When a wing slides onto this drone, an electrical connector mates by itself. Each half of the connector needs a seat behind its rib.

- Ribs: two plywood plates, 4 mm thick, that face each other across a 0.5 mm gap. Each has a window of 55 x 14.5 mm.
- Connector half: flange 53 x 12.5 x 1 mm, body 41 x 11 mm behind it, two 2.2 mm tapping screws, 6.5 mm long, 47 mm apart. Its bushings let it float.
- Mated, the backs of the two flanges must stand 8.5 mm apart.
- Allow 100 N along the plug's axis when it mates; this pushes the connector away from the rib's face.
- The screws are undone when a connector is replaced.
- 480 a year, four in each aircraft.

Two ribs and their gap add up to 4 + 4 + 0.5 = 8.5 mm, exactly the distance that the flanges need. So the seat is simply a flat block bonded behind the rib, with its front face flush with the rib's back; no step has to be held to size.

The block is 62 x 22 x 6 mm. It laps the rib by 3.5 mm or more all round the window, about 560 mm² of glue, which 100 N loads to 0.2 MPa. The opening for the connector's body is 42 x 12 mm, 0.5 mm clear on each side.

Sintered nylon holds tapping screws through several changes, where plywood would wear. Two 1.7 mm pilot holes run right through, and the screws reach 5.5 mm into them. At 480 small blocks a year, printing them in batches avoids a mould.

CAD program (FreeCAD, mm):

```python
"""Wing plug holder."""

import FreeCAD as App
import Part
from FreeCAD import Vector

PLUG_PITCH = 47
PLUG_BODY = (41, 11, 13)
PLUG_PLAY = 1
HOLDER = (62, 22, 6)
PILOT_D = 1.7


def pair(y, z):
    return [(-y, z), (y, z)]


def rounded_block(length, width, radius):
    block = Part.makeBox(length, width, HOLDER[2], Vector(-length / 2, -width / 2, -HOLDER[2]))
    corners = [e for e in block.Edges if abs(e.Vertexes[0].Z - e.Vertexes[-1].Z) > HOLDER[2] / 2]
    return block.makeFillet(radius, corners)


BODY_WINDOW = (PLUG_BODY[0] + PLUG_PLAY, PLUG_BODY[1] + PLUG_PLAY, 3)
PLUG_SCREWS = pair(PLUG_PITCH / 2, 0)

holder = rounded_block(*HOLDER[:2], 3)
holder = holder.cut(rounded_block(*BODY_WINDOW))
for x, y in PLUG_SCREWS:
    holder = holder.cut(Part.makeCylinder(PILOT_D / 2, HOLDER[2], Vector(x, y, -HOLDER[2])))

result = holder
Part.show(result)
```
